- Job: join the two handwheels of a piston burette and turn the pinion that drives its piston.
- Datum: the piston rod's centre plane, x to the right.
- Gear frame, one piece: four walls centred at x ±8.65 and ±18.25. Bores are 5.05 mm, but 4.05 in the right-hand outer wall. The outer walls' inner faces are at about ±17.1 and must locate the shaft endways.
- Pinion: 6.6 wide, from x 10.15 to 16.75. Its 5 mm bore has a flat 2 mm from the axis. It is held between the walls while the shaft is pushed in from the left.
- Handwheel hubs: brass, 3.9 mm bore, 8 long, from ±42 to ±50. They must not slip.
- Housing: 6 mm holes near ±33. The piston rod passes 2.7 mm in front of the axis.
- Load: 1 N m by hand at either wheel, with the outlet blocked.
- Vapour from dilute acids and bases, 15 to 40 C.
- Quantity: 10,000 a year.

The frame's bores and the left-hand entry decide the steps. The main diameter is 4.97 mm, which runs with 0.08 mm clearance and still clears the passing rod. At x 16.9 it drops to 3.97 mm for the small bore, and that shoulder stops against the right outer wall. An E-clip in a 4 mm groove just inside the left outer wall stops it the other way. Both stops lie between the walls, so no clip is needed outside them.

A 7 mm flat, 1.99 mm from the axis, drives the pinion. The pinion slips on as the shaft comes through, with no pin or screw to reach.

The ends are 3.925 mm over 8 mm, a 0.025 mm press in the hubs, with 0.3 mm chamfers to start them. These are the thinnest sections: 16 × 1,000/(π × 3.925³) = 84 MPa in torsion.

The hand also bends the shaft, and that governs. 1 N m is 40 N at the rim of a 50 mm wheel, about 24 mm out from the middle of the right outer wall, where the shaft is 3.97 mm thick: 32 × 40 × 24/(π × 3.97³) = 156 MPa. With the 81 MPa of torsion there, that makes √(156² + 3 × 81²) = 210 MPa. Annealed 303 can yield at about that, so the bar must be cold drawn, which yields at about 400 MPa.

Stainless 303 turns easily and resists the vapour better than plain steel. The shaft is turned, the flat milled and the diameters ground, because the bores are reamed to fixed sizes and the fits must come from the shaft.

The part in OpenSCAD (millimetres):

```openscad
// Cross shaft. It lies along z here: z is the brief's x, from the same zero.

$fn = 96;

SEAT_GRIP = 0.025;
SHAFT_D = 5;
JOURNAL_D = 4;
SLIP = 0.03;
SHAFT_FLAT = 2;  // from the axis
CLIP = [4, 9, 0.7];
GEAR_X = 10.15;
CHEEKS = [8.65, 18.25];
CHEEK_T = 2.5;
CROSS_L = 100;
HUB_BORE = 3.9;
HUB_L = 8;
END_CHAMFER = 0.3;
eps = 0.01;

HUB_SEAT_D = HUB_BORE + SEAT_GRIP;
HUB_X = CROSS_L / 2 - HUB_L;
INSIDE = CHEEKS[1] - CHEEK_T / 2 - 0.1;
// diameter, start, end
CROSS_ROUNDS = [
    [HUB_SEAT_D, -CROSS_L / 2 + END_CHAMFER, -HUB_X],
    [SHAFT_D - SLIP, -HUB_X, INSIDE],
    [JOURNAL_D - SLIP, INSIDE, HUB_X],
    [HUB_SEAT_D, HUB_X, CROSS_L / 2 - END_CHAMFER]
];
CROSS_FLAT = [SHAFT_FLAT - SLIP / 3, GEAR_X - 0.25];
CLIP_W = CLIP[2] + 0.05;

// The stepped shaft, chamfered at both ends.
module rounds() {
    end_r = HUB_SEAT_D / 2 - END_CHAMFER;
    rotate_extrude()
        polygon(concat(
            [[0, -CROSS_L / 2], [end_r, -CROSS_L / 2]],
            [for (seat = CROSS_ROUNDS, z = [seat[1], seat[2]]) [seat[0] / 2, z]],
            [[end_r, CROSS_L / 2], [0, CROSS_L / 2]]
        ));
}

module tube(d, wall, length) {
    linear_extrude(length)
        difference() {
            circle(d = d);
            circle(d = d - 2 * wall);
        }
}

difference() {
    rounds();

    // gear flat
    translate([CROSS_FLAT[0], -5, CROSS_FLAT[1]])
        cube([5 - CROSS_FLAT[0], 10, INSIDE - CROSS_FLAT[1] + eps]);

    // clip groove
    translate([0, 0, -INSIDE])
        tube(CLIP[0] + 4, 2, CLIP_W);
}
```
